Across the foot of a gas-tight cabinet's front runs a rail that forms the sill of two doors and holds their lower hinges. Depths are from the doors' faces, heights from the rail's underside. It fits between side walls 1,197.6 apart, whose 45 mm wide jambs stand above it at each end with their front at depth 32. The floor's front flange, 45 high, is at depth 33.2. The doors' lower edges are at height 45, and their gaskets land at depth 32 between heights 55 and 70. Hinge sleeves, 14 in diameter and with tops at height 44, stand upright at depth 12, 587 either side of the middle. Each takes about 80 N of door weight, and 2.1 kN sideways when an open door is forced. Make 400 a year.

One folded strip of 1.2 mm S235 can be sill, hinge mount and gasket seat together. It is laser cut, folded, and coated after welding.

The front face is 42 high and flush with the doors, which leaves 3 mm under them. Two flanges run back from it. The lower one ends against the floor's flange. The upper one turns up at depth 32 into a brim 32 high, and the gasket's top edge at 70 lands 4 mm below the brim's.

Each hinge sleeve passes through both flanges in 14.2 mm holes. Held at two levels 42 mm apart, it resists the sideways 2.1 kN as a couple and does not twist a single sheet.

The brim stops at the jambs, but a tongue of the upper flange runs on beneath each jamb's end and shuts the corner against leaks.

CAD program (CadQuery, mm):

```python
"""Bottom rail."""

import cadquery as cq

T = 1.2
SEAM = 0.2
WIDTH = 1200
FACE = 32  # the frame's face, behind the doors
JAMB = 45
BRIM = 32
BOTTOM_RAIL = 42
HALF = WIDTH / 2
WALL = HALF - T
HINGE_X = 587
HINGE_Y = 12
SLEEVE_D = 14

height = BOTTOM_RAIL
high = height - T / 2

# corners of the folds, as (y, z)
inside = [(T, T), (T, height - T), (FACE, height)]
outside = [(0, 0), (0, height), (FACE + T, height - T)]


def fold_edges(body, corners):
    """The long edges of the sheet that run through these corners."""
    edges = body.edges("|X")
    return body.newObject(
        [edges.edges(cq.selectors.NearestToPointSelector((0, y, z))).val() for y, z in corners]
    )


part = (
    cq.Workplane("YZ")
    .polyline(
        [
            (FACE + T, 0),
            (0, 0),
            (0, height),
            (FACE, height),
            (FACE, height + BRIM),
            (FACE + T, height + BRIM),
            (FACE + T, height - T),
            (T, height - T),
            (T, T),
            (FACE + T, T),
        ]
    )
    .close()
    .extrude(WALL, both=True)
)
part = fold_edges(part, inside).fillet(T)
part = fold_edges(part, outside).fillet(2 * T)

notches = (
    cq.Workplane("XY")
    .pushPoints([(side * HALF, FACE) for side in (-1, 1)])
    .box(2 * (JAMB + SEAM), 3 * T, BRIM + 4 * T)
    .translate((0, 0, height + BRIM / 2))
)
# this tongue runs on under the jamb's end, and shuts the corner
tongues = (
    cq.Workplane("XY")
    .pushPoints([(side * (HALF - JAMB / 2), FACE - T) for side in (-1, 1)])
    .box(JAMB - 2 * T, 4 * T, T)
    .translate((0, 0, high))
)
sleeves = (
    cq.Workplane("XY")
    .pushPoints([(side * HINGE_X, HINGE_Y) for side in (-1, 1)])
    .circle((SLEEVE_D + SEAM) / 2)
    .extrude(height)
)

result = part.cut(notches).union(tongues).cut(sleeves)
```
